One pin should serve two jobs in a toy's foot: axle for a roller and pivot for a loose catch. There are eight in each toy, 800,000 a year.

Datum: the outer face of the near cheek of a folded steel frame. The cheeks are 0.6 mm thick, the far one ends at 25.4 mm, and both have 2.1 mm holes. Between them turns either a plastic roller, with a bore that narrows to 2.1 mm in its middle, or a catch with 2.2 mm holes.

The pin is pushed in from the near side by hand and must then neither turn nor creep out. After assembly a plastic wall stands about 1.1 mm outside the near cheek; on the far side there are 5 mm free. A hand leaning on the toy loads the pin with 20 N at mid-span. Floors are dry, with some dust.

At this number the pin is made like a nail: headed from 2 mm wire of C10C, then zinc plated. At 20 N in mid-span it bends with 20 x 24.8/4/0.785 = 158 MPa, which drawn wire carries.

The head is 3.6 mm across and only 0.7 mm high, so it fits in front of the plastic wall. That wall also keeps it from backing out by more than about 0.4 mm.

Under the head, 0.8 mm of the shank is knurled to 2.16 mm. It bites the 2.1 mm hole of the 0.6 mm cheek and stops the pin turning. The rest stays smooth at 2.0 mm for the roller or the catch.

The shank is 27.5 mm long, 2.1 mm more than the frame is wide. Its last 0.9 mm tapers to 1.3 mm, so it finds the roller's bore and the far hole, and full diameter still bears in the far cheek.

The model, in FreeCAD:

```python
"""Axle."""

import FreeCAD as App
import Part
from FreeCAD import Vector

ROD_D = 2.0
PIN_HEAD_OUT, PIN_HEAD_H, PIN_TIP_D, PIN_POINT, AXLE_L = 0.8, 0.7, 1.3, 0.9, 27.5
AXLE_KNURL_D, AXLE_KNURL_L = 2.16, 0.8  # it bites the frame's cheek


def turned(points):
    """A profile (r, z) turned about z."""
    wire = Part.makePolygon([Vector(r, 0, z) for r, z in points + points[:1]])
    return Part.Face(wire).revolve(Vector(0, 0, 0), Vector(0, 0, 1), 360)


def pin_profile(d, length, knurled=False):
    """A nail-like pin: the head stands on z = 0, the point lies toward -z."""
    r, head = d / 2, d / 2 + PIN_HEAD_OUT
    neck = [(r, -AXLE_KNURL_L - 0.2), (AXLE_KNURL_D / 2, -AXLE_KNURL_L), (AXLE_KNURL_D / 2, 0)] if knurled else [(r, 0)]
    return [(0, -length), (PIN_TIP_D / 2, -length), (r, PIN_POINT - length), *neck, (head, 0), (head, PIN_HEAD_H - 0.25), (head - 0.25, PIN_HEAD_H), (0, PIN_HEAD_H)]


axle = turned(pin_profile(ROD_D, AXLE_L, knurled=True))

result = axle
Part.show(result)
```
